- A drone's left and right wing spars plug into one sleeve across the fuselage and end at its middle. This piece reinforces the sleeve there.
- Datum: the aircraft's middle plane.
- Sleeve: aluminium tube 25 mm outside, 22.4 mm bore, strength 570 MPa. It is slid in after this piece is in place.
- Bending in the joint at breaking load: 500 N m at the middle, about 250 N m at 80 mm to each side, nothing at 160 mm.
- Two plywood webs, 3 mm thick, cross the sleeve with their inner faces 38 mm from the datum. Their holes can be cut to suit.
- Ribs limit the room to 150 mm each side.
- 60 a year.

Alone, the sleeve has a section modulus of 545 mm³. At 500 N m it would see 917 MPa, far over 570, so the middle needs more metal on the outside.

A tube of 28 × 1.4 mm in 7075-T6 brings the pair to 1,228 mm³ and 407 MPa. Its 25.2 mm bore leaves 0.1 mm all round for epoxy.

It is 160 mm long. At its ends, 80 mm out, the sleeve carries 250 N m alone: 459 MPa, still under the limit. The length also takes it through both webs, which hold the joint on this larger diameter.

The tube is cut to length. Both ends have 0.5 mm chamfers: outside to enter the webs, inside to lead the sleeve in. Anodising protects it from damp.

The part in FreeCAD (millimetres):

```python
"""Rear sleeve doubler. Chamfered to enter the webs, and countersunk for the sleeve; bonded to both with epoxy.
It lies along z with one end at z = 0; the aircraft's middle plane is at z = 80"""

import FreeCAD as App
import Part
from FreeCAD import Vector

SLEEVE_D = 25
DOUBLER = (28, 160)  # bonded over the middle of the main sleeve, where the spars end and the moment is greatest: diameter, length
TUBE_PLAY = 0.2
LEAD_IN = 0.5


def make_tube(diameter, wall, length):
    outside = Part.makeCylinder(diameter / 2, length)
    bore = Part.makeCylinder(diameter / 2 - wall, length)
    return outside.cut(bore)


def doubler_tube():
    """Diameter, wall and length."""
    diameter, length = DOUBLER
    return diameter, (diameter - SLEEVE_D - TUBE_PLAY) / 2, length


doubler = make_tube(*doubler_tube())
doubler = doubler.makeChamfer(LEAD_IN, [e for e in doubler.Edges if isinstance(e.Curve, Part.Circle)])

result = doubler
Part.show(result)
```
